- Joins the two front posts of a media cabinet at the top and holds down the front edge of its solid-wood top.
- 600 a year.
- Datum: middle of the span, at the underside of the cabinet top.
- Posts: 1,294 mm apart. Each has a mortise 8.2 mm thick and 22.5 mm deep, from the datum level down to 18 mm, centred 11 mm behind the posts' front faces.
- Cabinet top: 22 mm thick, with pilot holes 18.5 mm deep on the same line, at 0, ±280 and ±560 mm. Here it must not shift; further back it is free to swell and shrink.
- The shelf is 334 mm below the datum, and equipment needs 280 mm of clear height.
- The top carries a 50 kg television and is stiff enough to do so itself.
- The rail shows from the front.

This rail is a tie and a fixing strip; the cabinet top carries the television. A 22 x 22 mm maple section is enough, and it leaves 312 mm clear above the shelf against the 280 mm needed.

It is sawn from moulded stock with eased edges and tenoned with a disc cutter. The tenons are 8 mm thick and 22 mm long. They have a 4 mm shoulder below, which hides the mortise, but none above. There the cabinet top covers the joint, and the tenon gains height, to 18 mm.

Five countersunk 4.5 mm holes run up through the rail. A 40 mm screw passes its 22 mm and takes 18 mm of the top, so it stops 4 mm short of the upper surface. The holes are round, not slotted, because this is the edge from which the top moves.

CAD program (OpenSCAD, mm):

```openscad
// Top rail. Its underside is at z = 0, so the brief's datum is at z = 22.

$fn = 96;

WIDTH = 1390;
POST = 48;
FRAME_T = 22;
EASE = 1.5;  // radius on the long edges of moulded stock
TOP_RAIL_H = 22;
SPAN = WIDTH - 2 * POST;
CLEAR = 4.5;
SINK = 8;
TOP_SCREWS_X = [-560, -280, 0, 280, 560];
TENON = 8;
REACH = 22;
SHOULDER = 4;
eps = 0.01;

// Moulded stock along x, with eased edges.
module stick(length, thick, high) {
    rotate([90, 0, 90])
        linear_extrude(height = length, center = true)
            translate([0, high / 2])
                offset(r = EASE)
                    square([thick - 2 * EASE, high - 2 * EASE], center = true);
}

// A rail along x with a tenon at each end; +y is the inside of the case.
module rail(length, thick, high, tenon, reach, under) {
    stick(length, thick, high);
    translate([-length / 2 - reach, -tenon / 2, under])
        cube([length + 2 * reach, tenon, high - under]);
}

// A screw hole up through the rail, with a 90 degree countersink at z = 0.
module screw_hole(clear, sink, high) {
    translate([0, 0, -eps]) {
        cylinder(d = clear, h = high + 2 * eps);
        cylinder(r1 = sink / 2 + eps, r2 = 0, h = sink / 2 + eps);
    }
}

difference() {
    rail(SPAN, FRAME_T, TOP_RAIL_H, TENON, REACH, SHOULDER);
    for (x = TOP_SCREWS_X)
        translate([x, 0, 0])
            screw_hole(CLEAR, SINK, TOP_RAIL_H);
}
```
